Under a shelf hangs the housing for a machine's mains inlet, 24 V supply and controller. From the housing's middle, x right and y back, M3 hanging points are at x ±104, y ±47. The supply, 159 x 97 x 30 mm, is screwed to the shelf with its middle 16 mm to the left; it gives off about 20 W. The controller, 176 x 84 mm, has six fixings in a grid of 82 x 60, centred 6 mm in front of its middle, and ten plugs along its rear edge, 5 mm above its underside. The inlet snaps into 1 mm sheet, needs a cut-out of 47.5 x 27.5 and reaches 22 mm in. A split frame grips the cables round a window of 154 x 14, with two screws 120 apart, 13 above the window's middle. There is 230 V inside, so the metal must be earthed. We make 20 a year.

I make it a pan that drops away from the shelf: the supply stays up there, and the controller comes down with the pan for wiring. It is 1 mm steel, which the inlet's snaps need, laser-cut and folded up on four sides with relieved corners.

The pan is 230 x 116 mm. Beside the 97 mm supply that leaves 8.5 mm at front and rear for spare loops of wire. It hangs 71 mm deep, with 31 mm between controller and supply. The walls end 0.5 mm short of the shelf, so the standoffs carry it.

The inlet sits in the right wall and the cable window in the rear one, level with the plugs, so they pass through it. Fifteen slots in the front wall and fifteen in the rear, 18 x 4 mm, lie beside the supply; a finger can't enter. A 4.5 mm hole in the floor takes the earth stud. The pan is painted, and paint under the stud's ring terminal could leave the metal unearthed. So a circle of 10 mm round this hole is masked on the inside before painting: the terminal, 8 mm wide, lies on bare steel, which gets a smear of petroleum jelly against rust.

CAD program (CadQuery, mm):

```python
"""Control box."""

import cadquery as cq


def grid(us, vs):
    return [(u, v) for u in us for v in vs]


def row(pitch, count, middle=0):
    return [middle + pitch * (k - (count - 1) / 2) for k in range(count)]


def shifted(points, by):
    return [(u + by[0], v + by[1]) for u, v in points]


CLEAR = {3: 3.4, 4: 4.5, 5: 5.5, 6: 6.6, 8: 9}  # ISO 273 medium
BOX_W, BOX_D, BOX_H, BOX_T = 230, 116, 71, 1
BOX_HOLES = grid(row(208, 2), row(94, 2))
EARTH_STUD = [(95, -30)]  # on the inside, a circle of 10 round it is masked from paint
INLET_Z, INLET_CUT = 32, (47.5, 27.5)  # IEC 60320 C14 inlet with switch and fuse
BOARD_AT = (-11, -8)
BOARD_LIFT = 7
BOARD_HOLES = grid(row(82, 3), (-36, 24))
PLUG_Z = 5
ENTRY_AT, ENTRY_WINDOW = (BOARD_AT[0], BOX_T + BOARD_LIFT + PLUG_Z), (154, 14)  # every plug passes the window; a split frame closes it and grips the cables
ENTRY_HOLES = grid(row(120, 2), [-13])


def channel(width, height, t, plane):
    """Sheet folded to a U, with an inside radius of one thickness."""
    w = width / 2
    return (
        cq.Workplane(plane)
        .moveTo(-w, height)
        .lineTo(-w, 2 * t)
        .tangentArcPoint((2 * t - w, 0), relative=False)
        .lineTo(w - 2 * t, 0)
        .tangentArcPoint((w, 2 * t), relative=False)
        .lineTo(w, height)
        .lineTo(w - t, height)
        .lineTo(w - t, 2 * t)
        .tangentArcPoint((w - 2 * t, t), relative=False)
        .lineTo(2 * t - w, t)
        .tangentArcPoint((t - w, 2 * t), relative=False)
        .lineTo(t - w, height)
        .close()
    )


def pan(width, depth, height, t):
    """Sheet with four sides folded up and relieved corners."""
    body = channel(width, height, t, "XZ").extrude(depth / 2 - 2.5 * t, both=True)
    body = body.union(channel(depth, height, t, "YZ").extrude(width / 2 - 2.5 * t, both=True))
    walls = (
        cq.Workplane("XY", origin=(0, 0, 3.5 * t))
        .pushPoints(grid([0], row(depth - t, 2)))
        .rect(width, t)
        .extrude(height - 3.5 * t)
    )
    return body.union(walls)


def drill(plane, points, d):
    """Holes through the sheet, upwards from the plane."""
    return cq.Workplane(plane).pushPoints(points).circle(d / 2).extrude(BOX_T)


# on the inside of the rear wall, looking out
ENTRY = cq.Plane(origin=(ENTRY_AT[0], BOX_D / 2 - BOX_T, ENTRY_AT[1]), xDir=(1, 0, 0), normal=(0, 1, 0))

inlet = (
    cq.Workplane("YZ", origin=(0, 0, INLET_Z))
    .rect(*INLET_CUT)
    .extrude(BOX_W)
    .edges("|X")
    .fillet(1)
)
window = cq.Workplane(ENTRY).rect(*ENTRY_WINDOW).extrude(BOX_D).edges("|Y").fillet(3)

# vents in the front and rear walls
vents = (
    cq.Workplane("XZ")
    .pushPoints(grid(row(12, 15), [51]))
    .slot2D(18, 4, 90)
    .extrude(BOX_D, both=True)
)

result = (
    pan(BOX_W, BOX_D, BOX_H - 0.5, BOX_T)
    .cut(drill("XY", BOX_HOLES, CLEAR[3]))
    .cut(drill("XY", shifted(BOARD_HOLES, BOARD_AT), 4.2))
    .cut(drill("XY", EARTH_STUD, CLEAR[4]))
    .cut(inlet)
    .cut(window)
    .cut(drill(ENTRY, ENTRY_HOLES, CLEAR[3]))
    .cut(vents)
)
```
